A small drone's power switch sits under its top shell, and this part passes a finger's press to it. Take zero at the top of the switch's plunger at rest: the plunger is 3.4 mm across, stands 3.5 mm above the switch body and moves down 0.25 mm, while the shell's outer surface lies 8.4 mm up, with a 12.8 mm round hole on the same axis whose inner rim ends in a downward-facing flat, 15.4 mm across, at 6.6 mm. The part must stay in when the aircraft is upside down and must never hold the switch pressed; use is dry, and 100,000 are needed a year.

The part has to fill a hole, stay captive and rest on the plunger without preload. One ABS injection moulding does all three. The cap is 12.4 mm across, 0.2 mm clear all round, and about flush with the shell.

A 15.2 mm flange below the hole keeps it in. Its top face is at 6.1 mm, so 0.5 mm of play remains under the shell's flat, and height errors smaller than that do not press the switch.

The cap is a hollow cup with a 1.1 mm wall. A solid stem would sink the visible top, so the stem is a cross of ribs 0.5 mm thick at their free edge. Its four prongs reach 2 mm down round the plunger, with a recess just under 3.6 mm across to centre the button. They end 1.5 mm above the switch body, well beyond the 0.25 mm travel.

Thick ribs would sink the top too. It is 1.05 mm thick in its shallow dish, and ABS allows about 60% of that, or 0.6 mm, at a rib's root. Ribs that start at the wall's 1.1 mm, with 0.6° of draft a side, would reach 1.3 mm there. Starting at 0.5 mm, with 0.3° a side, they reach 0.6 mm. That is little draft for ribs 9 mm deep, so their slots in the mould are polished along the pull.

CAD program (build123d, mm):

```python
"""Power button. Its axis is z, upward; the top of the switch's plunger at rest, the brief's zero, lies at z = 45.2."""

import math
from build123d import *

WALL = 1.1
DRAFT, BOSS_DRAFT = 1.0, 0.6
BUTTON_D = 12.4
BUTTON_TOP_Z = 53.7
BUTTON_SEAT_Z = 51.8
BUTTON_PLAY = 0.5
BOARD_Z = 37.2
BOARD_T = 1.0
BOARD_TOP = BOARD_Z + BOARD_T
SWITCH_H = 7.0
STEM_T, STEM_DRAFT = 0.5, 0.3  # the stem's ribs at their free edge; at the root they stay within 60% of the top's thickness


def tan(degrees):
    return math.tan(math.radians(degrees))


def polar(radius, degrees, centre=(0, 0)):
    return centre[0] + radius * math.cos(math.radians(degrees)), centre[1] + radius * math.sin(math.radians(degrees))


def outline(points, r=0.0, inset=0.0, z=0.0):
    """A level sketch through corners (x, y) or (x, y, radius), drawn in by inset."""
    if sum(a[0] * b[1] - a[1] * b[0] for a, b in zip(points, [*points[1:], points[0]])) < 0:
        points = points[::-1]
    corners = []
    for k, p in enumerate(points):
        before, here, after = (Vector(q[0], q[1], z) for q in (points[k - 1], p, points[(k + 1) % len(points)]))
        u, v = (here - before).normalized(), (after - here).normalized()
        turn = math.atan2(u.cross(v).Z, u.dot(v))
        inward = Vector(-u.Y - v.Y, u.X + v.X).normalized()
        here += inward * (inset / math.cos(turn / 2))
        radius = p[2] if len(p) > 2 else r
        if radius:
            radius = max(radius - math.copysign(1, turn) * inset, 0.2)
            reach, rise = radius * math.tan(abs(turn) / 2), radius * (1 / math.cos(turn / 2) - 1)
            corners.append((here - u * reach, here + inward * math.copysign(rise, turn), here + v * reach))
        else:
            corners.append((here,))
    edges = []
    for corner, following in zip(corners, [*corners[1:], corners[0]]):
        edges += [Edge.make_three_point_arc(*corner)] if len(corner) > 1 else []
        edges.append(Edge.make_line(corner[-1], following[0]))
    return Face(Wire(edges))


def lofted(sketches, ruled=True):
    return Solid.make_loft([s.outer_wire() for s in sketches], ruled)


def drafted(points, z0, z1, r=0.0, inset=0.0, draft=DRAFT):
    """The outline at z0, drawn to z1 and narrowing on the way."""
    return lofted([outline(points, r, inset, z0), outline(points, r, inset + abs(z1 - z0) * tan(draft), z1)])


def turned(profile, at=(0, 0)):
    """A solid of revolution about an upright axis, from (radius, z) corners."""
    return Solid.revolve(Face(Wire.make_polygon([(r, 0, z) for r, z in profile])), 360, Axis.Z).moved(Pos(*at))


def rib(a, b, z0, z1, thick=WALL, draft=BOSS_DRAFT):
    """A wall from a to b, that thick at its free edge z1."""
    along = (Vector(*b) - Vector(*a)).normalized()
    side = Vector(-along.Y, along.X) * (thick / 2)
    return drafted([tuple(p)[:2] for p in (Vector(*a) - side, Vector(*b) - side, Vector(*b) + side, Vector(*a) + side)], z1, z0, draft=-draft)


r, top, seat, foot = BUTTON_D / 2, BUTTON_TOP_Z, BUTTON_SEAT_Z - BUTTON_PLAY, BOARD_TOP + SWITCH_H
with BuildPart() as button:
    with BuildSketch(Plane.XZ):
        Polygon((0, top - 1.3), (r - WALL, top - 1.3), (r - WALL + 0.05, seat - WALL), (r + 1.4, seat - WALL), (r + 1.4, seat), (r, seat),
                (r - 0.05, top - 0.3), (r - 0.4, top), (3.6, top), (3.2, top - 0.25), (0, top - 0.25), align=None)
    revolve(axis=Axis.Z)
    # a cross-shaped stem, whose four prongs centre it on the switch's plunger
    add([rib(polar(3.3, a), polar(3.3, a + 180), top - 1.2, foot - 2, STEM_T, STEM_DRAFT) for a in (0, 90)])
    add(turned([(0, foot), (1.78, foot), (1.8, foot - 1.6), (2.2, foot - 2.1), (0, foot - 2.1)]), mode=Mode.SUBTRACT)

result = button.part
```
